In each hip and knee of a walking robot, a belt pulley on the outer side of the leg turns a gear on the inner side, at up to 4,400 rpm and 2.3 N m, and this part joins the two. Distances run from the leg's mid-plane: 10 × 19 × 5 mm bearings lie 31.5 to 36.5 mm inboard and 29 to 34 mm outboard; the gear's wave generator fills 15.3 to 31.5 mm inboard, with an 11 mm bore and a keyway for a 4 × 4 × 10 mm key; the pulley sits 37.6 to 56.6 mm outboard, with a 10 mm bore and a keyway for a 3 × 3 × 14 mm key. Between them it passes a 13 mm hole in a slowly turning part. The yearly need is four.

All the diameters share one axis, so this is a turned part, 92.5 mm long, with two milled keyseats. I take stainless 303, which turns cleanly and needs no coating.

The steps follow the order of assembly. From the inner end come a 10.004 mm bearing journal, a 10.98 mm seat for the wave generator, and a 14 mm collar that stops it. The generator is held between this collar and the bearing's inner ring. The shaft then runs at 12 mm through the 13 mm hole, and its shoulder locates the outer bearing.

Beyond that bearing the diameter drops to 9.98 mm, so the pulley slides on while the bearing keeps its press fit. That fit is k5, from 10.001 to 10.007 mm, and both bearing journals are drawn at its middle, 10.004 mm. A round 10.01 mm would be 0.003 mm over its upper limit. The keyseat under the pulley is 1.8 mm deep. Counting only the 8.2 mm left under it, 2.3 N m gives about 21 MPa in shear.

The part in build123d (millimetres):

```python
"""Input shaft."""

from build123d import *

TIGHT = 0.004  # bearing journals, over 10 mm: the middle of k5, which is 0.001 to 0.007 over
LEAD = 0.5  # lead-in of bores, seats and spigots
GEAR_25 = dict(od=85, width=10, pcd=75, count=12, screw=4, pitch_d=63.5, cup=21.8, boss=40, boss_t=5.3, bore=20, boss_pcd=30, boss_count=8, boss_screw=6, hub=25.1, hub_h=5.2, shaft=11, ratio=100, key=(4, 10, 1.5))
INPUT_PULLEY = dict(name="Pulley 48", teeth=48, bore=10, hub=22, middle=13.85, flanged=False, set_z=5.8, sets=(0,), key=(3, 14, 1.2))
BARREL_HALF = 28
FORK_HALF = BARREL_HALF + 1
SPLINE_Z = -20.5  # cup-side face of the circular spline
SHAFT_BEARING = (10, 19, 5)
INPUT_HUB_TOP = FORK_HALF + SHAFT_BEARING[2] + 2
PITCH_BELT_Z = 42.75
KEY_Z, PULLEY_KEY_Z = -23.5, 46.5  # DIN 6885 keys in the wave generator and the input pulley
CUT = Mode.SUBTRACT
WAYS = {"+x": (1, 0, 0), "-x": (-1, 0, 0), "+y": (0, 1, 0), "-y": (0, -1, 0), "+z": (0, 0, 1), "-z": (0, 0, -1)}
HERE = Location()


def direction(frame, way):
    return (frame * Pos(WAYS.get(way, way))).position - frame.position


def turned(*profile, mode=Mode.ADD, at=HERE):
    """Revolves a profile of (diameter, z) about z; a third number chamfers that corner."""
    with BuildSketch() as sketch:
        Polygon(*[(d / 2, z) for d, z, *_ in profile], align=None)
        for d, z, *size in profile:
            if size:
                chamfer(sketch.vertices().sort_by_distance((d / 2, z))[0], size[0])
    revolve(at * Plane.XZ.location * sketch.sketch, axis=Axis(at.position, direction(at, "+z")), mode=mode)


def keyseat(key, shaft, z, at=HERE):
    """In a shaft along z, toward +x."""
    with BuildSketch(at * Plane.YZ.offset(shaft / 2 + key[2] - key[0]).location) as seat:
        with Locations((0, z)):
            SlotOverall(key[1], key[0], rotation=90)
    extrude(seat.sketch, amount=key[0], mode=CUT)


CHEEK_SEAT_Z = SPLINE_Z - GEAR_25["width"]
INPUT_COLLAR_Z = SPLINE_Z + GEAR_25["hub_h"]
INPUT_END_Z = PITCH_BELT_Z + INPUT_PULLEY["middle"] - 0.6

journal, seat, low = SHAFT_BEARING[0] + TIGHT, GEAR_25["shaft"] - 0.02, CHEEK_SEAT_Z - 1
end = INPUT_PULLEY["bore"] - 0.02
with BuildPart() as shaft:
    turned((0, low - 5), (journal, low - 5, LEAD), (journal, low), (seat, low), (seat, INPUT_COLLAR_Z), (14, INPUT_COLLAR_Z), (14, INPUT_COLLAR_Z + 2.5), (12, INPUT_COLLAR_Z + 2.5),
           (12, FORK_HALF), (journal, FORK_HALF), (journal, INPUT_HUB_TOP - 1), (end, INPUT_HUB_TOP), (end, INPUT_END_Z, LEAD), (0, INPUT_END_Z))
    keyseat(GEAR_25["key"], GEAR_25["shaft"], KEY_Z)
    keyseat(INPUT_PULLEY["key"], INPUT_PULLEY["bore"], PULLEY_KEY_Z)

result = shaft.part
```
